Two opposed levers grip the sprue of a moulded runner, 3 to 6 mm thick. Design one. Measure from its pivot, with the gripper's centre line 9 mm to the inside.

- Pivot pin 3 mm; slot 8.1 mm wide.
- A wedge on the centre line pushes outward on a roller, 6 mm across and 3.8 wide, on a 2.5 mm pin. Jaws open, the roller's centre is 13 mm above the pivot and 4.9 mm inside.
- The lever turns 13.5 degrees to shut.
- An opening spring, 4 mm across, acts between the levers 8 mm below the pivot.
- Grip about 65 N, around 29 mm below the pivot; the sprue must not slip.
- A switch face 15 mm outside the centre line, from 10 mm above the pivot upward, senses steel within 1.2 mm; it must see an empty, shut grip.
- 1,200 a year.

Friction alone would let an oily sprue slip, so the jaw has sharp teeth at 3 mm pitch that bite into the plastic. The jaw's face leans so that both are parallel on a 6 mm sprue.

The lever is milled from 42CrMo4, 8 mm thick to run in its slot. Tumbling comes before the teeth are cut, so they stay sharp, and the jaw is then induction hardened.

The top is a fork with a 4 mm slot that holds the roller on both sides. A blind hole of 5 mm seats the spring. It makes the weakest section: 65 N at 21 mm gives 1.4 N m and about 40 MPa there, which the steel bears easily.

The tail's corner is drawn to stand 0.7 mm from the switch's face when the jaws are fully shut, before rounding. A sprue holds it further off. With 0.4 mm, the rounded tail would stand only 1.2 mm off on a 3 mm sprue, and less once the teeth bite, so the switch could take a held sprue for an empty grip. With 0.7 mm it stands 0.8 mm off when shut and about 1.5 mm on a 3 mm sprue, before the bite. That margin is still thin and has to be tested.

The model, in build123d:

```python
"""Finger."""

import math
from build123d import *

GRIP_Z = (-153, -88)
GRIP_W = 30
GRIP_TOP_WALL = 4
FINGER_T = 8
FINGER_PIVOT = (9, -146)
FINGER_L = 33
FINGER_SWING = 13.5
WEDGE_D = 9
WEDGE_ANGLE = 11.5
WEDGE_L = 41.5
WEDGE_CONE = 17.5
FINGER_ROLLER_D = 6
FINGER_ROLLER_Z = -133
FINGER_SPRING_Z = -154
FINGER_SPRING_L = 18
TAIL_GAP = 0.7  # before rounding; with less, the switch could take a 3 mm sprue for an empty grip
SPRUE_D, JAW_L, JAW_PITCH, JAW_DEPTH = 6, 11, 3, 1.35
WEDGE_TOP = GRIP_Z[1] - GRIP_TOP_WALL
TIGHT = 0.02
X, Y, Z = Vector(1, 0, 0), Vector(0, 1, 0), Vector(0, 0, 1)
CUT = Mode.SUBTRACT
UP = (Align.CENTER, Align.CENTER, Align.MIN)


def slope(degrees):
    return math.tan(math.radians(degrees))


def turn(u, v, degrees):
    c, s = math.cos(math.radians(degrees)), math.sin(math.radians(degrees))
    return u * c - v * s, u * s + v * c


def at(point, way=Z, across=None):
    """The place whose z points along way."""
    return Plane(tuple(point), x_dir=across, z_dir=way).location


def outline(points, plane=Plane.XY):
    """A closed figure through corners (u, v) or (u, v, radius)."""
    with BuildSketch(plane) as figure:
        with BuildLine():
            Polyline(*[p[:2] for p in points], close=True)
        make_face()
        for u, v, radius in [p for p in points if len(p) == 3]:
            fillet(figure.vertices().sort_by_distance((u, v, 0))[0], radius)
    return figure.sketch


def block(xs, ys, zs, mode=Mode.ADD):
    with Locations((sum(xs) / 2, sum(ys) / 2, sum(zs) / 2)):
        Box(abs(xs[1] - xs[0]), abs(ys[1] - ys[0]), abs(zs[1] - zs[0]), mode=mode)


def boss(point, way, d, length, mode=Mode.ADD):
    with Locations(at(point, way)):
        Cylinder(d / 2, length, align=UP, mode=mode)


def hole(point, way, d, depth):
    boss(point, way, d, depth, CUT)


def wedge_touch(z):
    """How far from the gripper's centre line a roller at height z stands when it touches the raised wedge; z counts from a level 146 mm above the pivot."""
    return WEDGE_D / 2 - (WEDGE_TOP - WEDGE_L + WEDGE_CONE - z) * slope(WEDGE_ANGLE) + FINGER_ROLLER_D / 2 / math.cos(math.radians(WEDGE_ANGLE))


FINGER_ROLLER = (wedge_touch(FINGER_ROLLER_Z) - FINGER_PIVOT[0], FINGER_ROLLER_Z - FINGER_PIVOT[1])
ROLLER_SHUT = turn(*FINGER_ROLLER, -FINGER_SWING)
JAW_LEAN = SPRUE_D / 2 / (FINGER_L - 1)  # the jaws are parallel on a sprue, and meet at their tips when empty
JAW_NOTCHES = [Vector(*turn(up * JAW_LEAN - FINGER_PIVOT[0], up + 1 - FINGER_L, FINGER_SWING)) + X * JAW_DEPTH for up in (JAW_PITCH * (k + 0.6) for k in range(4))]


def finger_blank():
    """Drawn open, about its pivot; the corners are given with the jaws shut, when the tail's corner stands TAIL_GAP from the runner switch."""
    jaw, (u, w) = -FINGER_PIVOT[0], ROLLER_SHUT
    shut = [(jaw, 1 - FINGER_L), (jaw + 6, -FINGER_L - 1, 1.5), (2.5, -13, 10), (4.5, 0, 10), (GRIP_W / 2 + jaw - TAIL_GAP, w + 2.4, 2), (u - 2.5, w + 2.4, 2), (-4.2, -12, 6), (jaw + JAW_L * JAW_LEAN, JAW_L + 1 - FINGER_L)]
    with BuildPart() as finger:
        extrude(outline([(*turn(p[0], p[1], FINGER_SWING), *p[2:]) for p in shut], Plane.YZ), FINGER_T / 2, both=True)
        block((-2, 2), (-12, 12), (FINGER_ROLLER[1] - 4.5, 20), CUT)  # fork of the roller
        hole((-FINGER_T / 2, 0, 0), X, 3.1, FINGER_T)
        hole((-FINGER_T / 2, *FINGER_ROLLER), X, 2.5 - TIGHT, FINGER_T)
        hole((0, FINGER_SPRING_L / 2 + jaw, FINGER_SPRING_Z - FINGER_PIVOT[1]), -Y, 5, 6)
    return finger.part


with BuildPart() as finger:
    add(finger_blank())
    for y, z, _ in JAW_NOTCHES:
        extrude(outline([(y, z), (y - 2, z + 2), (y - 2, z - 2)], Plane.YZ), FINGER_T, both=True, mode=CUT)  # sharp teeth that bite into the sprue

result = finger.part
```
